- Closes the lower end of a worm's bore, and sets the end play of the worm's bearings.
- Datum: the gear housing's outer face, depth inwards.
- Housing: M24 x 1.5 thread, 8.5 mm deep, then a 22.5 mm bore to 11 mm.
- Bearing 608: its face is at 11 mm. It may be touched only on the outer ring, from 18.5 to 22 mm diameter. Between the rings the bearing is sunk 0.3 mm. The inner ring and the shaft's end are level with that face and turn.
- A nylon-tipped M4 screw meets the thread 4 mm below the face.
- Thrust: 240 N in use, 800 N at a motor stall.
- It must be adjustable from outside with the drive assembled.
- Grease inside, air outside; 300 a year.

Fine adjustment under thrust calls for a threaded plug, turned here from 304 bar. One turn moves it 1.5 mm, so a few degrees set the play.

It is 11 mm long. The outer 8 mm carries the M24 x 1.5 thread, which the nylon-tipped screw locks at any angle. The inner 3 mm is a plain 21.5 mm nose that clears the bore behind the thread.

A recess in the nose, 17 mm wide and 2 mm deep, leaves a rim that touches only the outer ring. The inner ring and the shaft turn clear of it. At a stall the rim presses with 800 N on 94 mm², about 8.5 MPa.

Two 3 mm holes, 14 mm apart and 4 mm deep, take a pin spanner. With no head, the plug sits level with the housing and can move in or out.

CAD program (build123d, mm):

```python
"""Worm plug. Sets the end play of the worm's bearings; a nylon-tipped screw locks its thread.
Its outer face is z = 0 and depth runs toward -z; in the valve that face points down."""

from build123d import *

BOX_H = 94
WORM_BEARING = (8, 22, 7)
WORM_SEAT = 29
PLUG_D = 24
PLUG_THREAD = 8
PLUG_L = BOX_H / 2 - WORM_SEAT - WORM_BEARING[2]
UNDER = (Align.CENTER, Align.CENTER, Align.MAX)
FLIP = (180, 0, 0)


def section(outside, inside=None):
    """The half section of a turned piece."""
    inside = inside or [(0, outside[0][1]), (0, outside[-1][1])]
    with BuildSketch(Plane.XZ) as sketch:
        with BuildLine():
            Polyline([(d / 2, z) for d, z in outside + inside[::-1]], close=True)
        make_face()
    return sketch.sketch


def bore(d, depth):
    Cylinder(d / 2, depth, align=UNDER, mode=Mode.SUBTRACT)


PLUG_NOSE = [(21.5, -PLUG_L), (21.5, -PLUG_THREAD), (PLUG_D - 2, -PLUG_THREAD), (PLUG_D, 1 - PLUG_THREAD)]
PLUG_OUTSIDE, PLUG_RECESS, PLUG_PINS = PLUG_NOSE + [(PLUG_D, -1), (PLUG_D - 2, 0)], 17, 14

with BuildPart() as part:
    revolve(section(PLUG_OUTSIDE))
    with Locations(Location((0, 0, -PLUG_L), FLIP)):
        bore(PLUG_RECESS, 2)
    with GridLocations(PLUG_PINS, 0, 2, 1):
        bore(3, 4)

result = part.part
```
